- Adjustable stop that sets how far a gripper's jaws open.
- Datum: top face of the bridge it sits in, on the axis, up positive, in mm.
- Bridge thread: M6 × 1, from −2 to −7.1.
- Lock nut: M6 × 1, from −1.8 to +3.7; it must hold at every setting.
- The stopped part arrives from below. The stop face must be adjustable from −7.7 (wide open) to −21.5 (barely open).
- A hard plastic buffer forms that face: Ø4.8, 2 high, with a Ø2.9 stem 4 long, glued into the screw.
- A gripped bar hangs over the axis, its lowest point at +16.7 for Ø33 and at +15.68 for Ø36, the largest.
- Set from above with a hexagon key.
- Hit with up to 250 N at each opening; coolant mist.
- Yearly quantity: 600.

Length is the one real choice, and it is squeezed from both ends. With the 2 mm buffer, the screw's lower end must reach from −5.7 to −19.5. At 21 mm long its top then stands at +15.34 when wide open, 1.3 mm under a Ø33 bar but only 0.34 mm under a Ø36. Wound in fully, its top is at +1.5, which is 3.3 mm deep in the lock nut; less the end chamfer, 2.6 mm of thread holds there. A screw 0.5 mm longer would hit the Ø36 bar, and so would this one if wound out half a turn too far.

It is threaded M6 from end to end and turned from 303 stainless, because it stands out in the mist and has to move again after months. 250 N is little for M6.

The lower end has a flat-bottomed hole, Ø3 × 4, for the buffer's stem, so the blow goes through both shoulder and stem. The upper end has a broached 3 mm hexagon, 3 deep. Both ends are chamfered by 0.7 to start the thread.

The model, in build123d:

```python
"""Stroke screw. M6; it sets how far the jaws open. Origin: its lower end."""

from dataclasses import dataclass
from math import radians, tan
from build123d import *

@dataclass(frozen=True)
class Drilling:
    """A hole as a drawing calls it out. Depths count from the face."""
    d: float            # finished diameter
    depth: float        # of that diameter
    pilot: float = 0    # drill under a thread or a reamer
    drilled: float = 0  # depth of the pilot
    pitch: float = 0    # of a thread
    lead: float = 0.2   # chamfer at the mouth
    head: tuple = ()    # counterbore: diameter, depth
    point: int = 140    # of the drill; 180 leaves a flat floor
    through: bool = False


LEAD = 0.3          # lead-in of bores, spigots and shaft ends
SLIP = 0.02         # clearance of a locating fit
BRIDGE_H = 6.6
TONGUE_H = 0.5
LOCK_SLEEVE_H = 1.8
STROKE_THREAD = Drilling(6, BRIDGE_H + TONGUE_H, 5, pitch=1, head=(8, LOCK_SLEEVE_H + 0.2), through=True)
STROKE_SCREW_L = 21
STROKE_CHAMFER = 0.7
STROKE_KEY, STROKE_KEY_DEPTH = 3, 3
KEY_PILOT = Drilling(STROKE_KEY, 4, lead=0)
STEM_H = 4
STEM_HOLE = Drilling(3, STEM_H, point=180)
OUTWARD = {"+X": (1, 0, 0), "-X": (-1, 0, 0), "+Y": (0, 1, 0), "-Y": (0, -1, 0), "+Z": (0, 0, 1), "-Z": (0, 0, -1)}


def half_section(points):
    """The (radius, z) outline of a turned piece, ready to revolve about Z."""
    with BuildSketch(Plane.XZ) as section:
        with BuildLine():
            Polyline(*points, close=True)
        make_face()
    return section.sketch


def drill(hole, face, points):
    """Cuts a Drilling into the piece being built, at points on the face that looks that way."""
    r, core = hole.d / 2, (hole.pilot or hole.d) / 2
    if hole.head:
        mouth = [(hole.head[0] / 2, 0), (hole.head[0] / 2, -hole.head[1]), (r, -hole.head[1])]
    else:
        mouth = [(r + hole.lead, 0), (r, -hole.lead)] if hole.lead else [(r, 0)]
    if hole.through:
        end = [(r, -hole.depth - 0.5), (0, -hole.depth - 0.5)]
    else:
        bottom = hole.drilled or hole.depth
        step = [(core, -hole.depth), (core, -bottom)] if hole.pilot else []
        end = [(r, -hole.depth), *step, (0, -bottom - round(core / tan(radians(hole.point / 2)), 3))]
    with BuildPart(mode=Mode.PRIVATE) as cutter:
        revolve(half_section([(0, 0), *mouth, *end]), Axis.Z)
    with Locations(*[Plane(p, z_dir=OUTWARD[face]) for p in points]):
        add(cutter.part, mode=Mode.SUBTRACT)


def bar_outline(d, z0, z1, edge=LEAD):
    """The outside of a round from z0 up to z1, chamfered at both ends."""
    return [(d / 2 - edge, z0), (d / 2, z0 + edge), (d / 2, z1 - edge), (d / 2 - edge, z1)]


with BuildPart() as screw:
    revolve(half_section([(0, 0), *bar_outline(STROKE_THREAD.d, 0, STROKE_SCREW_L, STROKE_CHAMFER), (0, STROKE_SCREW_L)]), Axis.Z)
    drill(STEM_HOLE, "-Z", [(0, 0, 0)])
    drill(KEY_PILOT, "+Z", [(0, 0, STROKE_SCREW_L)])
    with BuildSketch(Plane.XY.offset(STROKE_SCREW_L)):
        RegularPolygon(STROKE_KEY / 2 + SLIP, 6, major_radius=False)
    extrude(amount=-STROKE_KEY_DEPTH, mode=Mode.SUBTRACT)

result = screw.part
```
